- Job: the hand-held hopper of a crank spice mill; it carries everything else. Datum: lower end, z = 0, on the axis.
- Ring burr, 29.94 mm across, enters from below and seats at z = 10. Its 27.6 mm crown rises to z = 12, with a 21.6 mm mouth and three notches 2.6 mm wide, 2 mm deep.
- A retaining ring under it needs a groove 31 mm across, z = 1.7 to 2.5.
- A 6.12 mm shaft needs guiding just above the burrs. The cone burr on it must stop at z = 11.
- Lid: 36.2 mm bore, 6 mm skirt, rim at z = 53.
- Cup: seat at z = 5.5, inside a 37.6 mm rim that rises round the body to z = 6.5; 36 mm neck; four 26° lugs reaching in to radius 16.9, lead 8 mm, bearing at z = 3.2.
- Loads: 0.6 N m grinding, 46 N sideways at the shaft guide, 350 N pull from the cup.
- Holds 30 cm³; 6 mm peppercorns must pass.
- Raised ornament, antique brass; four die slides at most.
- 100,000 a year.

Ornament, shaft guide and cup joint in one piece point to a zinc die casting. Two cores meet at the guide, and four slides form the outside, so the relief is rounded and no more than about 0.55 mm high.

The guide is a 9.2 mm hub on three arms. It leaves 6.2 mm to the burr's mouth, enough for a 6 mm corn. Its lower face, at z = 11, is the cone's stop. Under each arm a 2.2 mm key drops into a burr notch and takes the grinding torque.

Four ramps reach out to radius 17.8 and overlap the cup's lugs by 0.9 mm. Over four 26° lugs, 350 N is about 12 MPa.

The hopper is 32 to 34 mm across and holds about 38 cm³. Behind the ring groove 1.2 mm of wall remains.

The burr seat, groove, 6.2 mm guide bore and stop face are turned. So is the 36.28 mm lid spigot, which is then knurled to grip the lid. Plating comes last: nickel all over, brass outside.

The part in CadQuery (millimetres):

```python
"""Body."""

import cadquery as cq
from math import cos, pi, radians, sin, tan

MOUTH_DEPTH = 1
NECK_R = 18
STUB_R = 16.7
STUB_L = 5.5
LOCK_PLAY = 0.2
LUGS = 4
LUG_LEAD = 8
LUG_Z = 3.2
LUG_T = 1.5
LUG_FLANK = 15
RAMP_END_R, RAMP_END_AT = 8.5, 11.5  # an arc runs both ends of a ramp out
BODY_R, GROUND_R, BODY_H, LID_SEAT_Z = 18.5, 18, 59.2, 53
FIELD_Z, FIELD_H, BORDER_H, BEAD_W, BEAD_LINE_W = 30.5, 20.4, 8.4, 2, 0.4
SEAM_ANGLE, SEAM_W = -45, 0.6  # the seam is a rib wide enough to fill
BORDER_OFFSET = FIELD_H / 2 + BEAD_W + BORDER_H / 2
HOPPER_TOP_R, HOPPER_LOW_R, THROAT_R, FUNNEL_H = 16.9, 16.2, 14, 2.5
GUIDE_D, GUIDE_H, ARMS, ARM_T, ARM_H = 9.2, 7, 3, 2.2, 5.5  # three-armed shaft guide
GROOVE_D, GROOVE_W, GROOVE_Z = 31, 0.8, 1.7  # for the 30 mm retaining ring under the ring burr, turned before plating
LID_TIGHT = 0.08
LID_R = 18.9
LID_T = 0.8
RING_D = 30
RING_H = 10
CROWN_H = 2
KEY_R = 12
CONE_H = 12
CONE_PROUD = 1
BEARING_D = 6.2
SPIGOT_D, GUIDE_Z = 2 * (LID_R - LID_T) + LID_TIGHT, RING_H + CROWN_H + 0.2
STOP_Z = CONE_H - CONE_PROUD
LOCK_TURN = 180 / LUGS
RELIEF = 0.26  # height of a stroke over its width
BODY_ROUND = 120
BORDER_WAVES = 4
GRAIN_R = 0.55
FIELD = [  # a quarter of the middle band, from the palmette to the seam
    (1.4, -14.8, 9.1, -12.3, 6.8, -9.7, 5, -8.2, 2, -7.4, -2, -5.6, -6, -2.4, -8.5, 2, -9.2, 6.8, -8.4, 10.4, -6.2, 12.3, -3,
     12.8, 1.3, 12, 5, 9.2, 8, 5.5, 8.9, 2.3, 8.2, -0.6, 7.3, -3.4, 7.3),
    (1.3, 3, 7.2, 1.4, 5, 0.6, 2, 0.2, -1.5, -1.8, -3.3, -4.4, -2.7, -6.5, -0.4),
    (1.3, 2.6, 0.7, 2.7, -1.6, 4.4, -4.2, 7.2, -4.7, 9.4, -2.9, 10.2, 0.4),
    (1.5, -6, 3.6, -4.8, 4.3, -3.3, 4, -2, 2.6, -2.6, 0.1),
    (0.9, -4.4, -4.6, -2, -5, 0.2, -4.2, 1.4, -2.4),
    (1.4, -14.7, -4.4, -12.8, -7.1, -9.8, -8.7, -6.8, -9.2, -3.4, -9.4),
    (0.9, 13.6, 3.6, 13.9, 5.1, 14.4, 6.7),
    (1.9, -3.2, 7.7, -3.3, 10), (1.6, 1.7, 0.9, 3.4, 2.5), (1.7, -5.8, -0.3, -4.2, 3),  # curled tips
    (1.7, -8.9, 9, -7.4, 6.4, -7, 2.8), (2.1, 1.8, -4.2, 2, -8.1), (1.2, 10.2, -8.2, 14.3, -9.3), (0.7, 13.8, -2.9, 14.3, 0.4),  # leaves
    (1.3, 6.3, 1.8, 8.4, 0.8), (1.7, 6.6, 2.8, 5.9, 6.2), (1.4, 7.8, 2.9, 9.3, 5.8), (1.3, 8.8, 2, 11.3, 3.1),  # flower
    (1.4, 5.8, 2, 3.9, 3.9), (1.4, 5.9, 0.7, 4.2, -1.6), (1.5, 8.7, -0.2, 5.8, -2.7),
    (1.8, -13.7, -0.1, -12.5, 1.2, -10.7, 2.3), (1.7, -13.9, -1.2, -9.8, -1.1), (1.9, -14.3, -2.2, -12.4, -3.6, -10.5, -5.8),  # palmette
]
PALMETTE_TIP = (2, -15, -1.6, -15, 6.6)
FIELD_GRAINS = [(11.4, 9.3), (12.7, 9.3), (14, 9.3), (12.2, 8.2), (13.5, 8.2), (14, -3.7), (13.5, -4.9), (12.7, -6.1), (14, -6.1),
                (13.3, -7.3), (-14.3, -8.2), (-13.9, -9.4), (-12.6, -9.4)]
BORDER = [  # half a wave of the narrow bands
    (1.2, -16.8, -1.3, -14, 0.7, -11.2, 2.3, -7.4, 3.1, -3.9, 2, -2.5, -0.3, -3.7, -2.6, -6.6, -3.3, -11, -2.4, -15.4, -3.5),
    (0.8, -3.7, -0.6, -4.5, 0.7, -5.9, 0.7, -6.7, -0.7, -5.7, -2.2),
    (1, -4.7, -1.9, -5.3, 0), (1.5, -8.1, -1.8, -8.8, 1.8), (1, -10, 0.7, -12.7, -1), (1.4, -1.4, -1.4, 0.2, -3.7),
]


def moved(strokes, du=0, dv=0, su=1, sv=1):
    """The strokes mirrored by su and sv, then shifted by du and dv."""
    return [(w, *[n for u, v in zip(p[::2], p[1::2]) for n in (su * u + du, sv * v + dv)]) for w, *p in strokes]


def grains(places):
    return [(0.8, u - GRAIN_R, v, u + GRAIN_R, v) for u, v in places]


def relief(strokes, repeats, turn, ground):
    """Rounded strokes round a cylinder; u = 0 lies toward -y.
    Long ones are vines and short ones petals. They are low enough to draw from four die slides."""
    def wrap(point, lift):
        return cq.Vector(*polar(ground + lift, 360 * point.x / turn - 90), point.y)

    def bead(width, *p):
        path = cq.Edge.makeSpline([cq.Vector(u, v, 0) for u, v in zip(p[::2], p[1::2])])
        length = path.Length()
        steps, taper, sections = 2 * round(2 + length / 3), min(0.5, 1.5 * width / length), []
        for t in (k / steps for k in range(steps + 1)):
            size = width * sin(pi / 2 * min(1, t / taper, (1 - t) / taper)) ** 0.7
            point = path.positionAt(t)
            side = path.tangentAt(t).cross(cq.Vector(0, 0, size / 2 + 0.1))
            left, right = wrap(point + side, -0.15), wrap(point - side, -0.15)
            crest = wrap(point, size * (RELIEF + 0.1 / width) - 0.1)
            sections.append(cq.Wire.assembleEdges([cq.Edge.makeThreePointArc(left, crest, right), cq.Edge.makeLine(right, left)]))
        return cq.Solid.makeLoft(sections)

    turns = [cq.Location((0, 0, 0), (0, 0, 1), 360 * k / repeats) for k in range(repeats)]
    return [shape.moved(place) for shape in [bead(*stroke) for stroke in strokes] for place in turns]


def polar(r, angle):
    return r * cos(radians(angle)), r * sin(radians(angle))


def lock_thread(inner, outer, side, arc):
    """An arc of the twist lock's helix, centred on +x, above (side 1) or below (side -1) the flank that bears at z = 0."""
    middle, lean, rise = (NECK_R + STUB_R) / 2, tan(radians(LUG_FLANK)), LUG_LEAD * arc / 360
    return (
        cq.Workplane("XZ")
        .polyline([(r, (middle - r) * lean) for r in (inner, outer)]
                  + [(r, side * LUG_T + (r - middle) * lean) for r in (outer, inner)])
        .close()
        .sweep(cq.Wire.makeHelix(LUG_LEAD, rise, middle), isFrenet=True)
        .rotate((0, 0, 0), (0, 0, 1), -arc / 2)
        .translate((0, 0, -rise / 2))
    )


spigot_r, seat_r = SPIGOT_D / 2, RING_D / 2
field, wave = FIELD + grains(FIELD_GRAINS), BORDER + moved(BORDER, BODY_ROUND / BORDER_WAVES / 2, sv=-1)
ornament = relief(moved(field + moved(field, BODY_ROUND / 4, su=-1) + [PALMETTE_TIP], dv=FIELD_Z), 2, BODY_ROUND, GROUND_R)
for way in 1, -1:
    ornament += relief(moved(wave, dv=FIELD_Z + way * BORDER_OFFSET, sv=way), BORDER_WAVES, BODY_ROUND, GROUND_R)
ramp = lock_thread(STUB_R - 0.4, NECK_R - LOCK_PLAY, -1, 2 * LOCK_TURN).intersect(
    cq.Workplane(origin=(RAMP_END_AT, 0, 0)).circle(RAMP_END_R).extrude(STUB_L, both=True))

# sunk grounds of the three bands, and the line in the upper bead
bands = []
for z, h in (-BORDER_OFFSET, BORDER_H), (0, FIELD_H), ((FIELD_H + BEAD_W) / 2, BEAD_LINE_W), (BORDER_OFFSET, BORDER_H):
    low, high = FIELD_Z + z - h / 2, FIELD_Z + z + h / 2
    bands += [(BODY_R, low), (GROUND_R, low), (GROUND_R, high), (BODY_R, high)]
# groove for the retaining ring
groove = [(seat_r, GROOVE_Z + GROOVE_W), (GROOVE_D / 2, GROOVE_Z + GROOVE_W), (GROOVE_D / 2, GROOVE_Z), (seat_r, GROOVE_Z)]
body = (
    cq.Workplane("XZ")
    .polyline([(seat_r + 0.4, 0), (STUB_R - 0.4, 0), (STUB_R, 0.4), (STUB_R, STUB_L), (BODY_R, STUB_L), *bands, (BODY_R, LID_SEAT_Z),
               (spigot_r, LID_SEAT_Z), (spigot_r, BODY_H - 0.8), (spigot_r - 0.25, BODY_H), (HOPPER_TOP_R, BODY_H),
               (HOPPER_LOW_R, GUIDE_Z + FUNNEL_H), (THROAT_R, GUIDE_Z), (THROAT_R + 0.1, RING_H), (seat_r, RING_H), *groove,
               (seat_r, 0.4)])
    .close()
    .revolve(360, (0, 0, 0), (0, 1, 0))
    .rotate((0, 0, 0), (0, 0, 1), SEAM_ANGLE)
)
for k in range(LUGS):
    body = body.union(ramp.rotate((0, 0, 0), (0, 0, 1), 360 * k / LUGS).translate((0, 0, LUG_Z)))

# shaft guide: a hub whose lower face stops the cone, arms, and under each arm a key for the ring burr
hub_top = cq.Workplane(origin=(0, 0, GUIDE_Z)).circle(GUIDE_D / 2).extrude(GUIDE_H, taper=2)
hub_stop = cq.Workplane(origin=(0, 0, GUIDE_Z)).circle(GUIDE_D / 2).extrude(STOP_Z - GUIDE_Z, taper=3)
arms = (
    cq.Workplane(origin=(0, 0, GUIDE_Z))
    .polarArray((GUIDE_D / 2 + HOPPER_TOP_R) / 2, 0, 360, ARMS)
    .rect(HOPPER_TOP_R - GUIDE_D / 2 + 1.6, ARM_T)
    .extrude(ARM_H, taper=3)
)
key_l = THROAT_R - KEY_R + 0.5
keys = (
    cq.Workplane(origin=(0, 0, GUIDE_Z))
    .polarArray(KEY_R + key_l / 2, 0, 360, ARMS)
    .rect(key_l, ARM_T)
    .extrude(-CROWN_H, taper=2)
)
body = body.union(hub_top).union(hub_stop).union(arms).union(keys)
body = body.cut(cq.Workplane().circle(BEARING_D / 2).extrude(BODY_H))

# die seams, from the cup's rim to the lid
seam_t = BODY_R - GROUND_R + 0.38
seams = (
    cq.Workplane(origin=(0, 0, STUB_L + MOUTH_DEPTH + 0.2))
    .polarArray(GROUND_R - 0.3 + seam_t / 2, SEAM_ANGLE, 360, 2)
    .rect(seam_t, SEAM_W)
    .extrude(LID_SEAT_Z - STUB_L - MOUTH_DEPTH - 0.4)
)
body = body.union(seams)

result = cq.Workplane(obj=body.val().fuse(cq.Compound.makeCompound(ornament)))
```
